A painting robot of about 124 kg stands on four levelling feet, and this plate joins them to its column. The feet are M20 studs on a 550 mm square about the plate's centre. The column, of steel sheet, 295 mm wide and 220 mm deep outside, stands on the middle of the top. In a hard stop the two feet on one side of the column's width push up with 1.7 kN each, while the other two pull down with 1 kN each; if the arm hits its end stop, it may be twice that. Floor anchors are drilled from above through 11 mm holes in the foot pads, whose centres lie 313 mm from the plate's centre lines, so the plate must leave those holes clear. It lives in a spray booth; we need 60 a year.

The plate works as a cantilever from the column's side out to the feet, 275 − 147.5 = 127.5 mm. Two feet at 1.7 kN bend it with 434 N m. Taking only the column's 220 mm depth as carrying width, 15 mm of S235, which welds to the column, sees 434,000 / (220 × 15² / 6) = 53 MPa. Twice that at the end stop is still well inside its yield.

It is laser cut as a plain square of 610 mm. Its edges lie 305 mm from the centre lines, which leaves 2.5 mm to the anchor holes and 30 mm from each foot's axis to the edge. The weight, about 44 kg, sits low, where it helps against tipping.

The four M20 threads are cut right through the plate, so the studs screw up and down for levelling without welded nuts. Corners are rounded to 5 mm and the outer edges broken by 0.3 mm, so that they don't cut hands.

The part in CadQuery (millimetres):

```python
"""Base plate."""

import cadquery as cq

SHEET_BREAK = 0.3
PLATE = 610
PLATE_T = 15
PLATE_CORNER = 5
FOOT_SPAN = 550
FOOT_M = 20


def make_base_plate():
    return (
        cq.Workplane("XY")
        .box(PLATE, PLATE, PLATE_T, centered=(True, True, False))
        .edges("|Z")
        .fillet(PLATE_CORNER)
        .faces("|Z")
        .edges()
        .chamfer(SHEET_BREAK)
        .faces(">Z")
        .workplane(origin=(0, 0, PLATE_T))
        .rarray(FOOT_SPAN, FOOT_SPAN, 2, 2)
        .hole(FOOT_M)
    )


result = make_base_plate()
```
